- Base plate of a 630 g racing quadcopter; it ties four arms, a board stack and the upper deck together.
- Datum: craft centre, x left, y aft, mm.
- Upper deck's M3 standoffs: (±17, -110), (±17, 83.5), (±28, ±60.3).
- Arm tabs, 10 x 1.5: centres (±27.4, ±74.7) and (±33.4, ±46.9), running outward and 12° away from the x axis. Arm screws, M3: (±32, ±70.3) and (±35.7, ±52.7).
- Arm feet reach 78 mm from the rotor axes at (±116, ±79).
- Board stack: M3 on a 30.5 square at the centre.
- Pilot's camera plate: tab 14 x 2 across y = -95.5. Nose block: 2.2 mm screws at (±5.5, -108.5).
- A 4 mm key must pass up at x = 0, y = -87, leaning 15°.
- Each rotor lifts 5 N.
- Dry weather, grass landings; 400 a year, no tooling.

The deck is flat and full of accurately placed holes, so I rout it from 2 mm phenolic laminate, which is cheap and doesn't conduct under the boards. If it alone took the lift of both arms on one side, the moment would be 2 x 5 x 116 = 1160 N mm. Its lengthwise section, less windows, gives about 103 mm³, so the average stress is 11 MPa.

The body is 47 mm wide at the waist and swells to about 87 mm at the shoulders, to support the arm feet. Tab slots have 0.2 mm play, relieved corners for the square tabs and a 0.3 mm lead-in on the upper face. The arm screw holes are 3.4 mm, so the tabs set the arm's place and not the screws. The front window, 19 x 15 mm, passes the key; two more windows save weight.

CAD program (FreeCAD, mm):

```python
"""Bottom deck."""

import math

import FreeCAD as App
import Part
from FreeCAD import Vector

PLATE = 2.0
THIN_PLATE = 1.5
TAB_PLAY = 0.2  # screws hold the arms' side plates; epoxy fills this play at the camera plate
TAB_LEAD = 0.3  # on tabs and at the mouths of the decks' slots
SLOT_RELIEF = 0.65  # radius in the corners of slots
M3_CLEAR = 3.2
M3_FREE = 3.4
WASHER_T = 0.5
HEAD_T = 1.65
TAPPING_CLEAR = 2.4
ROTOR_X, ROTOR_Y = 116, 79
SWEEP = 12
DECK_Z = WASHER_T + HEAD_T + PLATE
NOSE_Y, TAIL_Y = -117, 90.5
BODY_HALF, TAIL_HALF = 23.5, 22
WAIST_Y = 20
SHOULDER_U = -78
SHOULDER_OUT, SHOULDER_IN = 19.5, 21.5
POST_X, NOSE_POST_Y, TAIL_POST_Y, ARM_POST_U = 17, -110, 83.5, -90
BOTTOM_WINDOWS = [(-82.5, 19, 15), (-59, 15, 19), (68, 15, 16)]  # y, width, length
ARM_INSIDE = 27
ARM_HALF = ARM_INSIDE / 2 + THIN_PLATE
ROOT_TAB_U, ROOT_TAB = -87.5, 10
ROOT_BAR_U = -84
ROOT_SCREW_N = 9
FPV_PLATE_Y = -95.5
FPV_TAB = 14
NOSE_RIDGE = -108.5
NOSE_SCREW_X = 5.5
STACK = 30.5
ARMS = {"front right": (-1, -1), "rear right": (-1, 1), "rear left": (1, 1), "front left": (1, -1)}  # signs of x and y


def arm_place(side, end):
    """An arm's frame, under its rotor: x outward, z up from the bottom deck."""
    turn = App.Rotation(Vector(0, 0, 1), 90 - side * (90 - end * SWEEP))
    return App.Placement(Vector(side * ROTOR_X, end * ROTOR_Y, DECK_Z), turn)


def in_plan(place, u, n):
    """A point of an arm's frame as a place on the decks."""
    spot = place.multVec(Vector(u, n, 0))
    return App.Placement(Vector(spot.x, spot.y, 0), place.Rotation)


POSTS = [Vector(side * POST_X, y, 0) for y in (NOSE_POST_Y, TAIL_POST_Y) for side in (-1, 1)] + [in_plan(arm_place(*arm), ARM_POST_U, 0).Base for arm in ARMS.values()]
STACK_HOLES = [Vector(x * STACK / 2, y * STACK / 2, 0) for x in (-1, 1) for y in (-1, 1)]
ROOT_SLOTS = [in_plan(arm_place(*arm), ROOT_TAB_U, way * (ARM_HALF - THIN_PLATE / 2)) for arm in ARMS.values() for way in (-1, 1)]
UPRIGHTS = [(place, ROOT_TAB, THIN_PLATE) for place in ROOT_SLOTS] + [(App.Placement(Vector(0, FPV_PLATE_Y, 0), App.Rotation()), FPV_TAB, PLATE)]  # place, length and thickness of each tab in a deck
ROOT_SCREWS = [in_plan(arm_place(*arm), ROOT_BAR_U, way * ROOT_SCREW_N).Base for arm in ARMS.values() for way in (-1, 1)]


def tab_slot(length, width):
    """A slot for a tab, its corners relieved so that the tab's square edges go in."""
    x, y, r = (length + TAB_PLAY) / 2, (width + TAB_PLAY) / 2, SLOT_RELIEF
    edges = []
    for s in (1, -1):
        points = [Vector(s * px, s * py, 0) for px, py in (
            (x, -y), (x, y), (x - r, y + r), (x - 2 * r, y), (2 * r - x, y), (r - x, y + r), (-x, y))]
        edges += [
            Part.LineSegment(points[0], points[1]).toShape(),
            Part.Arc(points[1], points[2], points[3]).toShape(),
            Part.LineSegment(points[3], points[4]).toShape(),
            Part.Arc(points[4], points[5], points[6]).toShape(),
        ]
    return Part.Face(Part.Wire(edges)).extrude(Vector(0, 0, PLATE))


def slot_mouth(length, width):
    """A round-ended slot in the deck's upper face, narrowing downward at 45 degrees."""
    depth = 2 * TAB_LEAD
    top = width / 2
    low = top - depth
    straight = length / 2 - top
    floor = PLATE - depth
    profile = Part.makePolygon([
        Vector(-straight, top, PLATE),
        Vector(-straight, -top, PLATE),
        Vector(-straight, -low, floor),
        Vector(-straight, low, floor),
        Vector(-straight, top, PLATE),
    ])
    middle = Part.Face(profile).extrude(Vector(2 * straight, 0, 0))
    half_cone = Part.makeCone(low, top, depth, Vector(0, 0, floor), Vector(0, 0, 1), 180)
    ends = [half_cone.rotated(Vector(0, 0, 0), Vector(0, 0, 1), -90 * side).translated(Vector(side * straight, 0, 0)) for side in (-1, 1)]
    return middle.multiFuse(ends).removeSplitter()


def rounded_outline(corners):
    """A polygon through (x, y, corner radius)."""
    points = [Vector(x, y, 0) for x, y, radius in corners]
    arcs = []
    for i, (x, y, radius) in enumerate(corners):
        point = points[i]
        back = (points[i - 1] - point).normalize()
        ahead = (points[(i + 1) % len(points)] - point).normalize()
        half_angle = back.getAngle(ahead) / 2
        reach = radius / math.tan(half_angle)
        inward = (back + ahead).normalize()
        arcs.append((point + back * reach, point + inward * (radius / math.sin(half_angle) - radius), point + ahead * reach))
    edges = []
    for i, arc in enumerate(arcs):
        edges.append(Part.Arc(*arc).toShape())
        edges.append(Part.LineSegment(arc[2], arcs[(i + 1) % len(arcs)][0]).toShape())
    return Part.Face(Part.Wire(edges))


def holes(spots, diameter):
    """Round holes through a deck."""
    return [Part.makeCylinder(diameter / 2, PLATE, spot) for spot in spots]


def deck_outline():
    """Both decks: a narrow body with a shoulder over each arm's root, and holes for the standoffs."""
    left_rear = arm_place(1, 1)
    out, inner = (in_plan(left_rear, SHOULDER_U, n).Base for n in (SHOULDER_OUT, -SHOULDER_IN))
    half = [(BODY_HALF, NOSE_Y, 7), (BODY_HALF, -out.y - 7, 9), (out.x, -out.y, 3), (inner.x, -inner.y, 5), (BODY_HALF, -WAIST_Y, 12),
            (BODY_HALF, WAIST_Y, 12), (inner.x, inner.y, 5), (out.x - 1, out.y - 2, 4), (TAIL_HALF, out.y + 1, 3), (TAIL_HALF, TAIL_Y, 2)]
    outline = rounded_outline(half + [(-x, y, r) for x, y, r in reversed(half)])
    return outline.extrude(Vector(0, 0, PLATE)).cut(holes(POSTS, M3_CLEAR))


def upright_slots():
    """Where the arms' side plates and the flight camera's plate stand in a deck."""
    return [tab_slot(length, width).transformed(place.toMatrix()) for place, length, width in UPRIGHTS]


def slot_mouths():
    """The lead-in along both sides of those slots, where it meets the deck's face."""
    return [slot_mouth(length, width + TAB_PLAY + 2 * TAB_LEAD).transformed(place.toMatrix()) for place, length, width in UPRIGHTS]


openings = upright_slots()
for y, width, length in BOTTOM_WINDOWS:
    x, dy = width / 2, length / 2
    window = rounded_outline([(x, y - dy, 1.5), (x, y + dy, 1.5), (-x, y + dy, 1.5), (-x, y - dy, 1.5)])
    openings.append(window.extrude(Vector(0, 0, PLATE)))
openings += holes(STACK_HOLES, M3_CLEAR)
openings += holes([Vector(-NOSE_SCREW_X, NOSE_RIDGE, 0), Vector(NOSE_SCREW_X, NOSE_RIDGE, 0)], TAPPING_CLEAR)
openings += holes(ROOT_SCREWS, M3_FREE)

deck = deck_outline().cut(openings)
deck = deck.cut(slot_mouths()).removeSplitter()

result = deck
Part.show(result)
```
